A drone's arm plugs into its hull by this part; 900 a year. Datum: the seat on the socket's end face, z outward. The socket is bored 44 H7, 42 deep. A Ø4 key stands in it at z=-22, to radius 20.15. A screwed collar, bored 54.4 with a lip opening of 49.6, presses on the part at z = 5. There the carbon arm tube begins: bore 46, narrowing by 0.044 per mm. It is bonded on and locked by two opposite Ø4 pins at z = 39, in line with the key. A connector, 22 x 13 mm, sits in a Ø39 x 3 disc, outer face at z=-22, on two M2.5 screws 32.4 apart, square to the key; it must come out at the inner end. Leads pass through. Rain stays out by a 41 x 1.5 O-ring. The rotor lifts 135 N at z = 496 and twists the arm by up to 10 N m.

Nearly everything here is round and must run true, so the part is turned from 6061-T6 bar. Only the key slot and small holes need a second tool.

The pilot is 43.96 mm across and 40 mm long, a close sliding fit that carries the bending. The O-ring's groove is 41.6 mm in diameter, which squeezes the 1.5 mm cord by 20%. It lies at z = -6, on plain metal between slot and flange, so the ring never crosses an edge of the slot. It is also the thinnest ring, 1.55 mm over a 38.5 mm bore. There 135 N x 502 mm = 68 N m gives 36 MPa, far below yield.

The slot is 4.06 mm wide, runs 21 mm in from the tip and flares at its mouth to catch the key. A 5 mm flange takes the collar. The tail is 50 mm long and tapers with the tube, so the glue line stays 0.15 mm. An inner ledge, 4 mm thick with a 26 mm hole, holds the connector's disc and lets its body through.

The model, in OpenSCAD:

```openscad
/* Arm spigot. */

$fn = 180;

MOTOR_S = 806;
STUB_END = 296;
PIN_PRESS = 0.02;
SPIGOT_D = 44;
SPIGOT_PLAY = 0.04;
SPIGOT_L = 40;
SPIGOT_BORE = 38.5;
FLANGE_D = 54;
FLANGE_T = 5;
TAIL_L = 50;
TAIL_BORE = 40;
THREAD_D = 56;
SOCKET_NOSE = 14;
GLUE = 0.15;
CARRIER_BORE = 40;
CARRIER_T = 3;
CARRIER_SCREW_Y = 16.2;
LEDGE_BORE = 26;
LEDGE_T = 4;
KEY_D = 4;
KEY_SLOT_W = 4.06;
KEY_SLOT_L = 21;
KEY_LEAD = 2;
TAIL_PIN_Z = 34;
GROOVE_W = 2;
SEAL_GROOVE = [41.6, -6];
PLUG_SUNK = 10;
TUBE_D = [49, 30.4];
TUBE_WALL = 1.5;
NECK_X = 68;
FACE_S = STUB_END + SOCKET_NOSE;
TUBE_S = FACE_S + FLANGE_T;
TUBE_L = MOTOR_S - NECK_X - TUBE_S;
TUBE_TAPER = (TUBE_D[0] - TUBE_D[1]) / 2 / TUBE_L;
SPIGOT_LEDGE_Z = PLUG_SUNK + 5 + CARRIER_T - SPIGOT_L;

LEAD = 0.5;
PILOT_R = (SPIGOT_D - SPIGOT_PLAY) / 2;
TAIL_R = TUBE_D[0] / 2 - TUBE_WALL - GLUE;
TAIL_END_R = TAIL_R - TUBE_TAPER * TAIL_L;
KEY_FLOOR_R = CARRIER_BORE / 2 - 0.4;
SPIGOT_OUTSIDE = [
    [PILOT_R - LEAD, -SPIGOT_L],
    [PILOT_R, 1.5 - SPIGOT_L],
    [PILOT_R, 0],
    [FLANGE_D / 2, 0],
    [FLANGE_D / 2, FLANGE_T],
    [TAIL_R, FLANGE_T],
    [TAIL_END_R, FLANGE_T + TAIL_L - LEAD],
    [TAIL_END_R - LEAD, FLANGE_T + TAIL_L]
];
SPIGOT_INSIDE = [
    [CARRIER_BORE / 2 + LEAD, -SPIGOT_L],
    [CARRIER_BORE / 2, LEAD - SPIGOT_L],
    [CARRIER_BORE / 2, SPIGOT_LEDGE_Z],
    [LEDGE_BORE / 2, SPIGOT_LEDGE_Z],
    [LEDGE_BORE / 2, SPIGOT_LEDGE_Z + LEDGE_T],
    [SPIGOT_BORE / 2, SPIGOT_LEDGE_Z + LEDGE_T],
    [SPIGOT_BORE / 2, FLANGE_T],
    [TAIL_BORE / 2, FLANGE_T + 2],
    [TAIL_BORE / 2, FLANGE_T + TAIL_L]
];
eps = 0.01;

function reversed(points) = [for (i = [len(points) - 1 : -1 : 0]) points[i]];

// Along the spigot from its tip, and across; the mouth flares.
module key_slot() {
    hull()
        for (side = [-1, 1])
            translate([side * (KEY_SLOT_L - KEY_SLOT_W / 2), 0])
                circle(d = KEY_SLOT_W);
    polygon([
        [-10, -KEY_SLOT_W / 2 - KEY_LEAD / 2],
        [0, -KEY_SLOT_W / 2 - KEY_LEAD / 2],
        [KEY_LEAD, -KEY_SLOT_W / 2],
        [KEY_LEAD, KEY_SLOT_W / 2],
        [0, KEY_SLOT_W / 2 + KEY_LEAD / 2],
        [-10, KEY_SLOT_W / 2 + KEY_LEAD / 2]
    ]);
}

module seal_groove() {
    translate([0, 0, SEAL_GROOVE[1] - GROOVE_W / 2])
        difference() {
            cylinder(h = GROOVE_W, r = THREAD_D);
            translate([0, 0, -eps])
                cylinder(h = GROOVE_W + 2 * eps, d = SEAL_GROOVE[0]);
        }
}

difference() {
    rotate_extrude()
        polygon(concat(SPIGOT_OUTSIDE, reversed(SPIGOT_INSIDE)));

    seal_groove();

    translate([KEY_FLOOR_R, 0, -SPIGOT_L])
        rotate([0, -90, 180])
            linear_extrude(KEY_D)
                key_slot();

    translate([0, 0, FLANGE_T + TAIL_PIN_Z])
        rotate([0, 90, 0])
            cylinder(h = THREAD_D, d = KEY_D - PIN_PRESS, center = true);

    for (y = [-CARRIER_SCREW_Y, CARRIER_SCREW_Y])
        translate([0, y, SPIGOT_LEDGE_Z - eps])
            cylinder(h = LEDGE_T + 2 * eps, d = 2.5);
}
```
